- Backs the rubber grip pad on the first segment of a prosthetic finger, over an open channel with a moving link in it.
- Datum: knuckle axle; z along the finger, y to the gripping side.
- Segment: seat at y 6.6, from z 18.5 to 32; channel 11.1 mm wide, finger about 15 mm wide.
- Link: its highest place passes 0.6 mm under the seat.
- Pad: bonded on top, with two 2.5 mm pegs that reach into the channel and centre it between the walls.
- Load: 40 N from a bag handle on one finger.
- Sweat and washing. 1,800 a year.

Stiffness in little height decides this piece. With 40 N in the middle of the 11.1 mm span, 0.5 mm of steel sags 0.04 mm; glass-filled nylon of the same thickness would sag about 1 mm and touch the link.

It is a flat blank, so it is laser cut from 301 spring steel, which also stands sweat unpainted. Even as a line load the 40 N makes about 200 MPa, far below what this steel bears.

The plate measures 13.6 x 13.5 mm, which gives 1.25 mm of bonded land on each side of the channel and keeps inside the finger's width. Corners have a 2 mm radius. Two 2.5 mm holes at 4.25 mm from the middle let the pegs through, 0.05 mm off the channel's walls, so pad and plate centre themselves across the finger without a jig.

The model, in CadQuery:

```python
"""Pad plate."""

import cadquery as cq

PROXIMAL = 42
FORK = 11.1
FINGER_PAD, PAD_WIDTH = (18.5, 10, 1.6), (13.6, 2)  # starts here, ends so far short of the middle joint, thickness; width and corner radius
PAD_SEAT, PAD_PLATE, PAD_PEG = 6.6, 0.5, (2.5, 1.5)  # a steel plate bridges the channel under the pad, 0.6 over the coupling link's highest place


def pad_outline(length):
    z0, z1, (width, corner) = FINGER_PAD[0], length - FINGER_PAD[1], PAD_WIDTH
    return cq.Sketch().push([(0, (z0 + z1) / 2)]).rect(width, z1 - z0).reset().vertices().fillet(corner).reset()


def pad_pegs(length):
    """(x, z) of the two pegs that pass through the plate and centre the pad between the channel's walls."""
    return [(s * (FORK - PAD_PEG[0] - 0.1) / 2, (FINGER_PAD[0] + length - FINGER_PAD[1]) / 2) for s in (1, -1)]


length = PROXIMAL

plate = (
    cq.Workplane("XZ", origin=(0, PAD_SEAT + PAD_PLATE, 0))
    .placeSketch(pad_outline(length))
    .extrude(PAD_PLATE)
    .faces("<Y")
    .workplane(origin=(0, 0, 0))
    .pushPoints(pad_pegs(length))
    .hole(PAD_PEG[0])
)

result = plate
```
